- Job: seal the joint between a dryer's hopper cone and the barrel above it, and close the gap round the barrel's inner wall, which slides as it heats.
- Datum: the hopper's axis, and the underside of the barrel's bottom ring.
- Above: that ring, flat, 528.4 mm bore and 572 mm outside.
- Below: the cone's flat rim, from 542 to 570 mm diameter, 2.5 mm under the ring once clamped.
- Through the middle: the inner wall, 526.4 mm outside, reaching 5.0 mm below the ring. Hot, it grows 0.5 mm in radius and slides 1.3 mm down.
- A clamping band closes round both rims and must not pinch the seal.
- Air inside: up to 160 °C, at most 1.4 kPa above the room.
- 800 a year.

One flat ring can do both jobs if it is soft enough to be squeezed between the rims and to give way sideways to the sliding wall. Silicone sponge does that and stands 160 °C. The ring is 3.5 mm thick, so the 2.5 mm joint squeezes it by 1 mm, or 29%.

The bore is 525.4 mm, 0.5 mm smaller in radius than the wall that passes through it. It hugs the wall when cold and by about 1 mm when hot, and the wall can still slide. The outside is 568 mm, which stays 1 mm inside the cone's rim and 2 mm inside the ring, clear of the band.

A plain ring without holes needs no mould. It is cut from sheet with a steel-rule die, which repeats the large bore well enough for a soft seal.

CAD program (CadQuery, mm):

```python
"""Cone seal. Seals the rims, and hugs the liner's sliding skirt.

z = 0 is the seal's underside; its top, z = 3.5 before it is squeezed, lies against the barrel's bottom ring.
"""

import cadquery as cq

G18 = 1.21
SEAL_T = 3.5
RIM_R = 286
LINER_R = 262
WOOL_R0 = LINER_R + G18

bore = 2 * WOOL_R0 - 1
outside = 2 * RIM_R - 4
t = SEAL_T

result = cq.Workplane("XY").circle(outside / 2).circle(bore / 2).extrude(t)
```
